- Moving member of a microscope stand's vertical ball guide. It carries the head's holder.
- Datum: middle of the lower front edge; x rearward, y sideways, z up.
- Column channel: 44 mm wide. 5 mm balls run on lines at x 6.5, y ±21.5.
- Each side has two bonded 2 mm hard wires, 168 mm long, 2.47 mm inward of that line and 2.47 mm before and behind it. Screw heads beyond both ends retain them.
- Balls span 114 mm and shift 46 mm along the slide. A 2.5 mm pin at z 89 on each side limits their cage.
- Rack on the rear face, screwed at y 12, z 14.5 and 161.
- Holder on the front: M5 screws at y ±13, z 106; a 4 x 20 mm upright key at y -6, z 102.
- A 3 mm lamp cable passes through near the top.
- Loads: 6.8 N m tilting; 800 N along the rack at a stop.
- Guide faces can be held to 0.02 mm, without grinding; remaining play must be adjustable from the front. 3,000 a year.

Hard wires carry the balls, so the body needn't be hard. I mill it from 12 mm 6061-T6 bar, which cuts cleanly and adds little to the weight being focused. Both ways are cut from one zero, because their distance apart decides the play.

The section is 42 x 11.7 mm, with 1 mm free on each side of the channel. Each way is a square-cornered groove, 6.95 mm wide and 2.98 mm deep, whose corners locate the wires.

Grooves held to 0.02 mm still leave play. A 1 mm slit, 10.2 mm deep, runs the full length and leaves a 1.5 mm web as a hinge. Two countersunk M3 screws at z 60 and 136 wedge it open from the front.

The length follows from the balls: 114 + 46 = 160 mm of wire in use. Wires of 168 mm, plus 6 mm at each end for their retaining screws, make 180 mm.

The key's seat is 2.5 mm deep and 0.02 mm tight. The cable's 4.5 mm hole is countersunk on both sides, so its rims don't cut the sleeve.

The part in OpenSCAD (millimetres):

```openscad
// Slide.

$fn = 96;

eps = 0.01;
pitch = 0.5;  // M3
countersink_d = 6.72;  // ISO 10642, M3
short_tap = 5.5;
ground_tight = 0.02;
deck_z = 40;
column_x = 134;
column_h = 287;
channel_w = 44;
stop_lowest_z = 55;
slide_x = column_x - 1;
slide_w = 42;
slide_t = 11.7;
slide_l = 180;
slit_w = 1;
slit_deep = 10.2;
slide_z = deck_z + column_h - slide_l;
stroke_most = slide_z - stop_lowest_z;
spreader_zs = [60, 136];
rack_screw_y = 12;
rack_screw_zs = [14.5, 161];
cable_z = 175.5;
cable_hole = 4.5;
cable_mouth = 6.5;
ball_d = 5;
wire_d = 2;
race_x = 139.5;
race_y = (channel_w + slide_w) / 4;
wire_off = (ball_d + wire_d) / 2 / sqrt(2);
groove = wire_off + wire_d / 2;  // half the width of a way, and its depth from the balls' centres
wire_screw_z = 3.3;
wire_screw_zs = [wire_screw_z, slide_l - wire_screw_z];
cage_z = 66;
cage_pin_d = 2.5;
cage_pin_deep = 9.2;
cage_pin_z = cage_z + stroke_most / 4;
holder_z = 262;
holder_screw_ys = [13, -13];
holder_screw_z = -9;
holder_seat_z = holder_z + holder_screw_z - slide_z;
key_w = 4;
key_l = 20;
key_y = -6;
key_z = -13;
key_seat = 2.5;
key_seat_z = holder_z + key_z - slide_z;

module rod(d, z0, z1) {
    translate([0, 0, z0]) cylinder(d = d, h = z1 - z0);
}

// A blind tapped hole, downward: the drill goes three pitches past the thread.
module tapped(size, depth) {
    rod(size, -depth, eps);
    rod(size - pitch, -depth - 3 * pitch, 0);
}

// A 90 degree countersink, downward.
module countersink(d) {
    translate([0, 0, -d / 2]) cylinder(r1 = 0, r2 = d / 2 + eps, h = d / 2 + eps);
}

// A hole through the slide's thickness.
module through(d, y, z) {
    translate([0, y, z]) rotate([0, 90, 0]) rod(d, -eps, slide_t + eps);
}

difference() {
    translate([0, -slide_w / 2, 0]) cube([slide_t, slide_w, slide_l]);

    for (s = [1, -1])
        translate([race_x - slide_x - groove, s * race_y - groove, -eps])
            cube([2 * groove, 2 * groove, slide_l + 2 * eps]);

    for (z = spreader_zs) {
        through(3, 0, z);
        translate([0, 0, z]) rotate([0, -90, 0]) countersink(countersink_d);
    }

    translate([-eps, -slit_w / 2, -eps])
        cube([slit_deep + eps, slit_w, slide_l + 2 * eps]);

    for (y = holder_screw_ys) through(5, y, holder_seat_z);
    for (z = rack_screw_zs) through(3, rack_screw_y, z);

    through(cable_hole, 0, cable_z);
    translate([0, 0, cable_z]) rotate([0, -90, 0]) countersink(cable_mouth);
    translate([slide_t, 0, cable_z]) rotate([0, 90, 0]) countersink(cable_mouth);

    // keyway P9
    translate([-eps, key_y, key_seat_z])
        rotate([90, 0, 90])
            linear_extrude(key_seat + eps)
                hull()
                    for (s = [1, -1])
                        translate([0, s * (key_l - key_w + ground_tight) / 2])
                            circle(d = key_w - ground_tight);

    for (s = [1, -1]) {
        for (z = wire_screw_zs)
            translate([race_x - slide_x, s * (race_y - groove), z])
                rotate([-s * 90, 0, 0]) tapped(3, short_tap);
        translate([race_x - slide_x, s * race_y, cage_pin_z])
            rotate([-s * 90, 0, 0]) rod(cage_pin_d - ground_tight, -cage_pin_deep - 1, 0);
    }
}
```
